A small servo motor tilts a welding robot's wrist through a toothed belt. This part holds the motor and lets a fitter set the belt. Positions are from the motor's normal axis: toward the wrist, then up.

- It lies on the floor of a pocket with M4 threads at -30, ±12 and 33, ±12.
- The motor is 40 mm square and hangs below, through an opening in that floor with its sides at ±25, ±24. Its pilot is 30 mm across and 2.5 mm high, and its two M4 screws lie on a 46 mm circle, on a diagonal. They are driven from the motor's side.
- The motor must move 5 mm toward the wrist to slip the belt on, and 2 mm away to tension it.
- The pocket's sides are at ±33. Its end is round, 33 mm in radius about -16.5, 0.
- The pulley begins 15.5 mm above the floor.
- Belt pull: 100 N, 20 mm above the floor.

Plan for 400 a year.

The motor's screws come from below, so the plate itself must hold their threads. That sets the thickness: 5 mm of S235 gives M4 seven turns. The belt's pull is small beside it, as 100 N at 20 mm is only 2 N m.

The plate is laser cut, 82 x 44 mm, with a 30.2 mm hole for the pilot and two tapped holes. Four slots, 4.5 mm wide, run from 5 mm behind each floor screw to 2 mm ahead of it. The plate can therefore slide 5 mm toward the wrist and 2 mm away while its screws stay put. The floor's opening leaves the motor no clearance for this: after 5 mm the motor's side is at 20 + 5 = 25 mm, against the opening's side, and an opening that is slightly small stops it short. That side of the opening must move out to 26 mm, which still leaves 5 mm of floor beside the M4 threads.

The corners are rounded to 6 mm for a reason. With the belt at full tension the plate's end moves into the pocket's round end. A sharp corner would lie 34.4 mm from that end's centre and hit the 33 mm wall; the rounded one stays 1 mm clear.

Zinc plating finishes it.

The part in build123d (millimetres):

```python
"""Motor plate. Its slots let the motor slide in to slip the belt over the rims, and out to tension it.

x = 0 is the wrist's axis, and the motor's normal axis is at x = -115.5, z = 0. x points toward the wrist and z up; the face at y = 0 lies on the pocket's floor.
"""

import math
from itertools import product as pairs
from typing import NamedTuple
from build123d import *

PITCH = {3: 0.5, 4: 0.7, 5: 0.8, 6: 1, 8: 1.25, 10: 1.5, 12: 1.75, 16: 2}
TAP_DRILL = {3: 2.5, 4: 3.3, 5: 4.2, 6: 5, 8: 6.8, 10: 8.5, 12: 10.2, 16: 14}
CLEAR = {3: 3.4, 4: 4.5, 5: 5.5, 6: 6.6, 8: 9, 10: 11, 12: 13.5, 16: 18}
ACROSS = {"X": Plane.YZ, "Y": Plane.XZ, "Z": Plane.XY}


class Round(NamedTuple):
    u: float
    v: float
    d: float


class Holes(NamedTuple):
    """Holes whose mouths lie at the points and look toward way; d is the thread's size in a tapped hole."""
    name: str
    way: str
    at: list
    d: float
    depth: float
    kind: str = "through"  # through, tapped, tapped through, reamed or spot
    seat: tuple = None  # counterbore: diameter, depth


def point(axis, u, v, s):
    return {"X": (s, u, v), "Y": (u, s, v), "Z": (u, v, s)}[axis[-1]]


def toward(way):
    return Vector(point(way, 0, 0, -1 if way[0] == "-" else 1))


def polar(r, angle, centre=(0, 0)):
    return centre[0] + r * math.cos(math.radians(angle)), centre[1] + r * math.sin(math.radians(angle))


def circle_of(axis, s, pcd, angles, centre=(0, 0)):
    return [point(axis, *polar(pcd / 2, a, centre), s) for a in angles]


def grid_of(axis, s, us, vs):
    return [point(axis, u, v, s) for u, v in pairs(us, vs)]


def both(size, middle=0):
    return middle - size, middle + size


def rect(u0, u1, v0, v1, r=0):
    return [(u0, v0, r), (u1, v0, r), (u1, v1, r), (u0, v1, r)]


def sketch(shape, plane=Plane.XY):
    with BuildSketch() as drawn:
        if isinstance(shape, Round):
            with Locations((shape.u, shape.v)):
                Circle(shape.d / 2)
        else:
            with BuildLine():
                ends = []
                for before, corner, after in zip([shape[-1], *shape], shape, [*shape[1:], shape[0]]):
                    at, r = Vector(corner[:2]), corner[2] if len(corner) > 2 else 0
                    back, on = (Vector(before[:2]) - at).normalized(), (Vector(after[:2]) - at).normalized()
                    half = math.radians(back.get_angle(on)) / 2
                    ends.append((at + back * (r / math.tan(half)), at + on * (r / math.tan(half))))
                    if r:
                        ThreePointArc(ends[-1][0], at + (back + on).normalized() * (r / math.sin(half) - r), ends[-1][1])
                for (_, start), (end, _) in zip(ends, [*ends[1:], ends[0]]):
                    if (end - start).length > 1e-6:
                        Line(start, end)
            make_face()
    face = drawn.face()
    return plane * (face if face.normal_at().Z > 0 else -face)


def prism(axis, shape, s0, s1, mode=Mode.ADD):
    plane = ACROSS[axis[-1]]
    return extrude(sketch(shape, plane).moved(Location(point(axis, 0, 0, s0))), abs(s1 - s0), dir=point(axis, 0, 0, math.copysign(1, s1 - s0)), mode=mode)


def turned(axis, profile, centre=(0, 0), mode=Mode.ADD):
    """Revolves corners (radius, place on the axis) about the axis through centre."""
    along, out = Vector(point(axis, 0, 0, 1)), Vector(point(axis, 1, 0, 0))
    plane = Plane(point(axis, *centre, 0), x_dir=out, z_dir=out.cross(along))
    return revolve(sketch(profile, plane), Axis(plane.origin, along), mode=mode)


def drilled_depth(holes):
    """To the end of the drill's full diameter."""
    return holes.depth + {"tapped": 2 * PITCH.get(holes.d, 0), "reamed": 1}.get(holes.kind, 0)


def drill(*groups, over=0):
    for holes in groups:
        r, deep = holes.d / 2, drilled_depth(holes)
        mouth = [(holes.seat[0] / 2, over), (holes.seat[0] / 2, -holes.seat[1]), (r, -holes.seat[1])] if holes.seat else [(r, over)]
        core = TAP_DRILL[holes.d] / 2 if holes.kind == "tapped" else r - 0.1
        tip = [(core, -holes.depth), (core, -deep), (0, -deep - 0.6 * core)] if deep > holes.depth else [(0, -deep)]
        cutter = turned("Z", [(0, over), *mouth, (r, -holes.depth), *tip], mode=Mode.PRIVATE)
        add([Plane(at, z_dir=toward(holes.way)) * cutter.solid() for at in holes.at], mode=Mode.SUBTRACT)


def moved(holes, way, s, d, depth, kind="through", seat=None, name=None):
    """The same pattern in the mating piece, with its mouths at s."""
    k = "XYZ".index(way[-1])
    return Holes(name or holes.name, way, [(*at[:k], s, *at[k + 1:]) for at in holes.at], d, depth, kind, seat)


class Servo(NamedTuple):
    name: str
    frame: float
    flange: float
    pilot: float
    pilot_h: float
    pcd: float
    screw: int
    angles: tuple
    shaft: float
    shaft_l: float
    stator_to: float
    brake_to: float
    length: float
    cap: float
    grams: tuple  # stator, rotor, brake, encoder


MOTOR_40 = Servo("AC servo motor 40 frame, 100 W 200 V 1.1 A, 0.32 N m, 24 V brake, 17-bit absolute encoder", 40, 5, 30, 2.5, 46, 4, (45, 225), 8, 25, 50, 74, 100, 32, (300, 110, 170, 60))


def motor_holes(motor, way, s, depth, centre=(0, 0), kind="tapped"):
    return Holes("motor screws", way, circle_of(way, s, motor.pcd, motor.angles, centre), motor.screw, depth, kind)


FORK_FLOOR = 46
BELT_PITCH = 3
BELT_TEETH = 115
MOTOR_PULLEY = 36
WRIST_PULLEY = 40
MOTOR_5_X = -(BELT_TEETH - (MOTOR_PULLEY + WRIST_PULLEY) / 2) * BELT_PITCH / 2
MOTOR_PLATE_HOLES = Holes("motor plate screws", "+Y", grid_of("Y", FORK_FLOOR, (MOTOR_5_X - 30, MOTOR_5_X + 33), both(12)), 4, 10, "tapped")


def make_plate(axis, outline, t, *groups, windows=()):
    """A flat piece from 0 to t on the axis, with holes at the places of each (pattern, diameter)."""
    with BuildPart() as plate:
        prism(axis, outline, 0, t)
        for window in windows:
            prism(axis, window, 0, t, Mode.SUBTRACT)
        for holes, d in groups:
            drill(moved(holes, "+" + axis, t, d, t))
    return plate.part


MOTOR_PLATE_T = 5
BELT_SLACK, BELT_TAKE_UP = 5, 2
MOTOR_5_HOLES = motor_holes(MOTOR_40, "-Y", 0, MOTOR_PLATE_T, (MOTOR_5_X, 0), "tapped through")

r = CLEAR[4] / 2
slots = [rect(x - BELT_SLACK - r, x + BELT_TAKE_UP + r, *both(r, z), r) for x, _, z in MOTOR_PLATE_HOLES.at]

result = make_plate("Y", rect(*both(41, MOTOR_5_X), *both(22), 6), MOTOR_PLATE_T, (MOTOR_5_HOLES, MOTOR_5_HOLES.d), windows=[Round(MOTOR_5_X, 0, MOTOR_40.pilot + 0.2), *slots])
```
